We need the skin for the foot end of a massage table's cabinet: the end wall and both corners. Heights are from the floor, widths from the centre line (positive to the left, seen from outside), depths from the end face.

- The steel frame's sides lie at ±308.8 mm. Its legs stand 116 to 156 mm deep, their corners rounded to 4 mm; the side panels start at 122 mm.
- The skin starts at 112 mm. The bed's underside is at 565 mm.
- Two bed bearers, 50 wide and 25 high, pass out at ±150 mm, directly under the bed.
- Above 520 mm, other guards close the sides from 52 mm deep inward.
- Fittings: mains inlet, body 27 × 47 mm, screws 40 mm apart, at (−180, 285); 120 mm fan, screws on a 105 mm square, at (130, 310); 22 mm stop button at (−150, 355); 22 mm socket at (−90, 250); M4 earth stud for the inlet, welded on inside, at (−245, 285).

Clients brush against it, and it is wiped daily. 100 a year.

One sheet wraps the end and both corners, so no seam lies where people pass. I use 1.2 mm DC01: it bends easily, welds to the frame and takes paint. Laser cutting and bending need no dedicated tool at 100 a year.

The corners are rolled to 40 mm outside radius. The sides run 120 mm back, which covers the legs by 4 mm and leaves 2 mm to the panels. Those 4 mm are the legs' rounded corners, so the sheet touches them only along its cut edge: it is stitch-welded there, and the beads are ground back to clear the panels. The top edge stops at 563 mm, 2 below the bed. Above 520 mm the sides are cut back to 50 mm deep, 2 mm short of the neighbouring guards. The bearers' notches are 52 mm wide, 1 mm clear on each side.

The fan blows through ten slots, 88 × 5 mm. The inlet's opening is 27.5 × 47.5 mm, and the two round ones are 22.3. The earth stud needs no hole: it is welded to the bare sheet and masked before painting. Cut edges of the outline and the long openings are broken by 0.3 mm, because hands meet them.

CAD program (CadQuery, mm):

```python
"""Foot shell. z is the height from the floor. x = 0 is the end face and x points out of the cabinet, so FOOT points into it.
y points to the right, seen from outside, against the brief's widths."""

import cadquery as cq

NEAR, FOOT = (0, -1, 0), (-1, 0, 0)
BOTH = (-1, 1)
CLEARANCE = {2: 2.4, 3: 3.4, 4: 4.5, 5: 5.5, 6: 6.6, 8: 9}
CAB_X, CAB_Y, CAB_R, CAB_LOW, CAB_TOP = 760, 310, 40, 112, 520
SKIN = 1.2
SEAM_X = 640
SEAM_GAP = 2
EDGE_BREAK = 0.3  # on cut edges that a hand can meet
BEARER_W = 50
BEARER_H = 25
BEARER_Y = 150
BED_LOW = 565
STROKE, OVERRUN = 600, 5
CARRIAGE_X = 395
STAGGER = 187
RAIL_X = CARRIAGE_X + OVERRUN - STROKE / 2
OUTRIGGER_W = 176
FINGER_GAP = 25
EDGE_T = 10
SLOT_L = STROKE + OUTRIGGER_W + 2 * (EDGE_T + FINGER_GAP)
SLOT_END = RAIL_X + STAGGER + SLOT_L / 2
INLET_AT = (-180, 285)
FAN_AT = (130, 310)
FOOT_STOP_AT = (-150, 355)
CAMERA_PORT_AT = (-90, 250)
FAN_HOLES = 105
INLET_HOLES = 40
STOP_HOLE = 22.3

HEIGHT = BED_LOW - SEAM_GAP - CAB_LOW


def end_shell():
    """An end of the cabinet with its two round corners; the outer face lies on x = 0."""
    seam, bend, inner = SEAM_X - CAB_X, CAB_Y - CAB_R, CAB_Y - SKIN
    shell = (
        cq.Workplane("XY", origin=(0, 0, CAB_LOW))
        .moveTo(seam, -CAB_Y)
        .lineTo(-CAB_R, -CAB_Y)
        .tangentArcPoint((0, -bend), relative=False)
        .lineTo(0, bend)
        .tangentArcPoint((-CAB_R, CAB_Y), relative=False)
        .lineTo(seam, CAB_Y)
        .lineTo(seam, inner)
        .lineTo(-CAB_R, inner)
        .tangentArcPoint((-SKIN, bend), relative=False)
        .lineTo(-SKIN, -bend)
        .tangentArcPoint((-CAB_R, -inner), relative=False)
        .lineTo(seam, -inner)
        .close()
        .extrude(HEIGHT)
    )
    # the slot guards end here
    above = cq.Workplane("XY", origin=(SLOT_END - 2 * CAB_X, 0, CAB_TOP)).box(
        CAB_X, 3 * CAB_Y, CAB_TOP, centered=(False, True, False)
    )
    bearers = (
        cq.Workplane("XY", origin=(0, 0, BED_LOW - BEARER_H - 1))
        .pushPoints([(0, s * BEARER_Y) for s in BOTH])
        .box(10, BEARER_W + 2, BEARER_H, centered=(True, True, False))
    )
    return shell.cut(above).cut(bearers)


def end_face():
    """The outer face, seen from outside."""
    return cq.Workplane(cq.Plane(origin=(0, 0, 0), xDir=NEAR, normal=FOOT))


# openings for inlet, fan, stop button and socket
inlet = end_face().center(*INLET_AT).rect(27.5, 47.5).extrude(SKIN).edges("|X").fillet(1.5)
fan = end_face().center(*FAN_AT).rarray(1, 9, 1, 10).slot2D(88, 5).extrude(SKIN)
inlet_holes = end_face().center(*INLET_AT).rarray(INLET_HOLES, 1, 2, 1).circle(CLEARANCE[3] / 2).extrude(SKIN)
fan_holes = end_face().center(*FAN_AT).rarray(FAN_HOLES, FAN_HOLES, 2, 2).circle(CLEARANCE[4] / 2).extrude(SKIN)
stop_holes = end_face().pushPoints([FOOT_STOP_AT, CAMERA_PORT_AT]).circle(STOP_HOLE / 2).extrude(SKIN)

# all cut edges are broken, but not the corners through the sheet or the full-height lines where the bends begin
result = (
    end_shell()
    .cut(inlet)
    .cut(fan)
    .edges()
    .filter(lambda e: all(abs(e.Length() - length) > 0.01 for length in (SKIN, HEIGHT)))
    .chamfer(EDGE_BREAK)
    .cut(inlet_holes)
    .cut(fan_holes)
    .cut(stop_holes)
)
```
